- Job: guide a round tube in the mouth of a bicycle hanger's arm, and let a clamp ring grip it there.
- Datum: the arm's mouth. The arm is welded square steel tube, 25.4 mm outside and 22.4 mm inside.
- The sliding tube is 19.05 mm in diameter and painted. It turns 20° each way and draws out 40 mm.
- The clamp ring has a 22.2 mm bore and sits 3.5 to 14.5 mm in front of the mouth. Its slit is on the far side.
- At home, a spacer on the sliding tube stops against the bush, 15 mm in front of the mouth.
- A 5 mm upright pin crosses arm and bush 40 mm behind the mouth.
- The arm has two 8 mm holes for plug welds to the bush, above and below, 22 mm behind the mouth.
- Loads: 196 N acting up to 126 mm in front of the mouth, and 27 N m of twist, both passed on to the arm.
- Indoors, 20,000 a year.

Welded tube has a seam and loose tolerances inside, so the arm cannot guide the sliding tube itself. A separate steel bush can, and low-carbon C10C both cold forms and welds to the arm.

The spigot goes 48 mm into the arm, past the 5 mm pin. With the neck it guides over 63 mm, which keeps the push at its front edge to about 196 × (111 + 63) / 63 = 540 N. It is 21.8 mm in diameter, with 0.3 mm around it in the arm. The 19.3 mm bore leaves 0.25 mm for paint and sliding.

A 1.5 mm square flange closes the arm's mouth. In front of it, the neck has a wall of only 1.45 mm and a 3.2 mm slit on the far side, running back to 14 mm behind the mouth. The plug welds sit behind the slit, and the flange itself is not welded. The ring can therefore close the neck on the tube.

Turned from 25.4 mm square bar, it would lose about six sevenths of the metal. At 20,000 a year, cold forming from a slug is the better route.

CAD program (FreeCAD, mm):

```python
"""Guide bush. A steel sleeve in the arm's mouth; the collar closes its slit neck on the inner tube."""

import FreeCAD as App
import Part
from FreeCAD import Vector

ARM_W = 25.4
ARM_CORNER = 2.5
NOSE_LAND, NOSE_L, NECK_D, NECK_END = 1.5, 3.5, 22.2, 15
BUSH_L, BUSH_D, BUSH_BORE, BUSH_LEAD = 48, 21.8, 19.3, 0.4  # it enters the narrowest welded tube
NECK_SLIT, SLIT_END = 3.175, -14  # on the far side, under the collar's slit
STOP_D = 5
STOP_BEHIND = 40

X, Y, Z = Vector(1, 0, 0), Vector(0, 1, 0), Vector(0, 0, 1)

spigot, neck, bore = BUSH_D / 2, NECK_D / 2, BUSH_BORE / 2
profile = [(NECK_END, bore), (NECK_END, neck), (NOSE_L, neck), (NOSE_LAND, ARM_W / 2), (NOSE_LAND, spigot),
           (-BUSH_L + BUSH_LEAD, spigot), (-BUSH_L, spigot - BUSH_LEAD), (-BUSH_L, bore)]
outline = Part.makePolygon([Vector(x, y, 0) for x, y in profile + profile[:1]])
bush = Part.Face(outline).revolve(Vector(0, 0, 0), X, 360)

# the flange closes the mouth
flange = Part.makeBox(NOSE_LAND, ARM_W, ARM_W, Vector(0, -ARM_W / 2, -ARM_W / 2))
corners = [e for e in flange.Edges if abs(e.Vertexes[0].X - e.Vertexes[1].X) > NOSE_LAND / 2]
flange = flange.makeFillet(ARM_CORNER, corners)
flange = flange.cut(Part.makeCylinder(bore, NOSE_LAND, Vector(0, 0, 0), X))

slit_r = NECK_SLIT / 2
slit = Part.makeBox(NECK_END - SLIT_END, ARM_W, NECK_SLIT, Vector(SLIT_END + slit_r, 0, -slit_r))
slit = slit.fuse(Part.makeCylinder(slit_r, ARM_W, Vector(SLIT_END + slit_r, 0, 0), Y))
stop_hole = Part.makeCylinder(STOP_D / 2, 2 * ARM_W, Vector(-STOP_BEHIND, 0, -ARM_W), Z)

result = bush.fuse(flange).removeSplitter().cut(slit).cut(stop_hole).removeSplitter()
Part.show(result)
```
